- Shaft of a 0.2 kW brake motor: 1,390 rpm, both ways. Positions in mm from the front of its gear mesh.
- 0 to 8: wheel with 55 teeth, module 0.8, left-hand helix 26.7°, shift −0.4, centres 30; ratio 55:12. Another shaft ends at −1.
- 19 to 26: lip seal for 15 mm, already in the housing when this shaft enters.
- 28 to 39 and 112.5 to 123.5: bearings 6202, bore 15. The first goes on from the front, the second from the rear with a circlip behind.
- 47 to 92: rotor core, bore 20, fitted from the front.
- 125 to 132: lip seal for 15 mm.
- 135 to 147: brake hub, bore 11.99. 147 to 165: fan, bore 12. Both have 4 mm keyways.
- The cowl's end wall begins at 173.
- Brake torque 2.0 N m: 372 N tangential, 152 N separating and 187 N axial at the mesh.
- 12,000 a year.

The pinion needs 12 teeth, and their root circle is only 9.4 mm across. That leaves no room for a bore and key, so I cut the teeth on the shaft. This calls for a steel that suits both teeth and shaft: 42CrMo4, turned from bar, hobbed, hardened and ground.

Behind the teeth the shaft is 9 mm, just under the root, so the hob can run out. This neck is the weakest section: (402 × 7 + 187 × 5.4) / 72 = 53 MPa in bending, which the steel carries easily. A cone then rises to 15 mm and opens the seal's lip. The tooth tips, at 12.9 mm, pass through seal and front bearing.

A 23 mm collar stops the rotor core on one side and the rear bearing on the other. The core's seat is 20.03 mm for a press fit, with 19 mm ahead of it so that the core slides up freely. At the rear, one 25 mm keyway drives both hub and fan.

The model, in FreeCAD:

```python
"""Motor shaft."""

import FreeCAD as App
import Part
from FreeCAD import Vector
from math import acos, atan, cos, degrees, pi, radians, sin, tan

TIGHT = 0.03
K5 = 0.005
EASY = 0.04
LIP_LEAD_IN = (1, 2.5)
B6202_D, B6202_W = 15, 11  # ISO 15
B609_W = 7
IN_SEAL_W = 7  # DIN 3760 form AS
HUB_KEY_B, HUB_KEY_LENGTH, HUB_KEY_SHAFT = 4, 25, 2.5  # DIN 6885 A: width, length, depth in shaft
CLIP15 = (14.3, 1.1)  # DIN 471: groove, slot
CLIP12 = (11.5, 1.1)
CENTRES, PRESSURE_ANGLE, BACKLASH = 30, 20, 0.05
ADDENDUM, DEDENDUM = 0.95, 1.25  # in modules; the shortened tips keep a land of over 0.4 module for hardening
HELIX_1 = degrees(acos(0.8 * (12 + 55) / 2 / CENTRES))
PINION_1_WIDTH = 9
PINION_1 = (0.8, 12, 0.4, HELIX_1, PINION_1_WIDTH)  # module, teeth, shift, helix, width
FIRST_HUB_L = 4
BRIDGE_AT = 37
FIRST_WHEEL_AT = BRIDGE_AT + B609_W
IN_SEAL_AT = 74
MOTOR_BEARING_AT = 76
CORE_AT = 95
CORE_L = 45
MOTOR_SHAFT_AT, ROTOR_SEAT_D, ROTOR_STOP_D, PASS_D, NECK_D, TAIL_D = FIRST_WHEEL_AT + FIRST_HUB_L, 20, 23, 19, 9, 12
TAIL_BEARING_AT = 160.5
TAIL_CLIP_AT = TAIL_BEARING_AT + B6202_W
HEX_L = 12
HEX_AT = 183
FAN_AT = HEX_AT + HEX_L
FAN_HUB_L = 18
FAN_CLIP_AT, HUB_KEY_AT = FAN_AT + FAN_HUB_L + 0.2, HEX_AT + 1 + HUB_KEY_LENGTH / 2


def on_circle(d, angle):
    return Vector(d / 2 * cos(radians(angle)), d / 2 * sin(radians(angle)), 0)


def turned(*outline):
    """A solid of revolution about z from corners (r, z)."""
    points = [Vector(r, 0, z) for r, z in outline]
    face = Part.Face(Part.makePolygon(points + points[:1]))
    return face.revolve(Vector(0, 0, 0), Vector(0, 0, 1), 360)


def ring(od, bore, length, z=0):
    return turned((bore / 2, z), (od / 2, z), (od / 2, z + length), (bore / 2, z + length))


def stepped(start, *steps):
    """The outline of a shaft from steps (diameter, where it ends, chamfer or lead-in of its free edges)."""
    outline, ds = [], [0, *(s[0] for s in steps), 0]
    for i, (d, end, edge) in enumerate(steps):
        r, (c, run) = d / 2, edge if isinstance(edge, tuple) else (edge, edge)
        outline += [(r - c, start), (r, start + run)] if c and ds[i] < d else [(r, start)]
        outline += [(r, end - run), (r - c, end)] if c and ds[i + 2] < d else [(r, end)]
        start = end
    return outline


def shaft(outline):
    return turned((0, outline[0][1]), *outline, (0, outline[-1][1]))


def keyway(b, length, depth, d, z):
    x, r = d / 2 - depth, (b - TIGHT) / 2  # P9
    low, high = z - length / 2 + r, z + length / 2 - r
    slot = Part.Wire([
        Part.LineSegment(Vector(x, -r, low), Vector(x, -r, high)).toShape(),
        Part.Arc(Vector(x, -r, high), Vector(x, 0, high + r), Vector(x, r, high)).toShape(),
        Part.LineSegment(Vector(x, r, high), Vector(x, r, low)).toShape(),
        Part.Arc(Vector(x, r, low), Vector(x, 0, low - r), Vector(x, -r, low)).toShape(),
    ])
    return Part.Face(slot).extrude(Vector(b, 0, 0))


def spline(points):
    curve = Part.BSplineCurve()
    curve.interpolate(points)
    return curve.toShape()


def toothed(module, teeth, shift, helix, width):
    """Helical involute teeth from z = 0, where a tooth points along x."""
    helix, normal = radians(helix), radians(PRESSURE_ANGLE)
    pitch, across = module * teeth / cos(helix), atan(tan(normal) / cos(helix))
    base, tip = pitch * cos(across), module * (teeth / cos(helix) + 2 * (ADDENDUM + shift))
    root, step = tip - 2 * (ADDENDUM + DEDENDUM) * module, 360 / teeth

    def half(d):
        roll = acos(min(base / d, 1))
        return degrees((pi / 2 + 2 * shift * tan(normal)) / teeth - BACKLASH / pitch + tan(across) - across - tan(roll) + roll)

    flank = [root + (tip - root) * i / 4 for i in range(5)]
    edges = []
    for a in (step * i for i in range(teeth)):
        rise = [on_circle(d, a - half(d)) for d in flank]
        fall = [on_circle(d, a + half(d)) for d in reversed(flank)]
        edges += [
            spline(rise),
            Part.Arc(rise[-1], on_circle(tip, a), fall[0]).toShape(),
            spline(fall),
            Part.Arc(fall[-1], on_circle(root, a + step / 2), on_circle(root, a + step - half(root))).toShape(),
        ]

    spine = Part.Wire(Part.makeLine(Vector(0, 0, 0), Vector(0, 0, width)))
    twist = Part.Wire(Part.makeHelix(pi * pitch / tan(helix), width, 1).Edges)
    sweep = Part.BRepOffsetAPI.MakePipeShell(spine)
    sweep.setAuxiliarySpine(twist, False, 0)
    sweep.add(Part.Wire(edges))
    sweep.build()
    sweep.makeSolid()
    return sweep.shape()


MOTOR_OUTLINE = [(NECK_D / 2, 0), (NECK_D / 2, PINION_1_WIDTH + 2)] + [(r, z - MOTOR_SHAFT_AT) for r, z in stepped(
    IN_SEAL_AT - IN_SEAL_W - 1, (B6202_D + K5, MOTOR_BEARING_AT + B6202_W, 0), (PASS_D, CORE_AT - 3, 0)) + stepped(
    CORE_AT - 1, (ROTOR_SEAT_D + TIGHT, CORE_AT + CORE_L, 0), (ROTOR_STOP_D, TAIL_BEARING_AT, 0.3), (B6202_D + K5, HEX_AT, LIP_LEAD_IN),
    (TAIL_D + K5, FAN_AT, 0), (TAIL_D - EASY, FAN_CLIP_AT + 3, 0.5))]

part = shaft(MOTOR_OUTLINE).fuse(toothed(*PINION_1)).removeSplitter()
for (groove, slot), z in ((CLIP15, TAIL_CLIP_AT), (CLIP12, FAN_CLIP_AT)):
    part = part.cut(ring(ROTOR_SEAT_D, groove, slot, z - MOTOR_SHAFT_AT))
part = part.cut(keyway(HUB_KEY_B, HUB_KEY_LENGTH, HUB_KEY_SHAFT, TAIL_D, HUB_KEY_AT - MOTOR_SHAFT_AT))

result = part
Part.show(result)
```
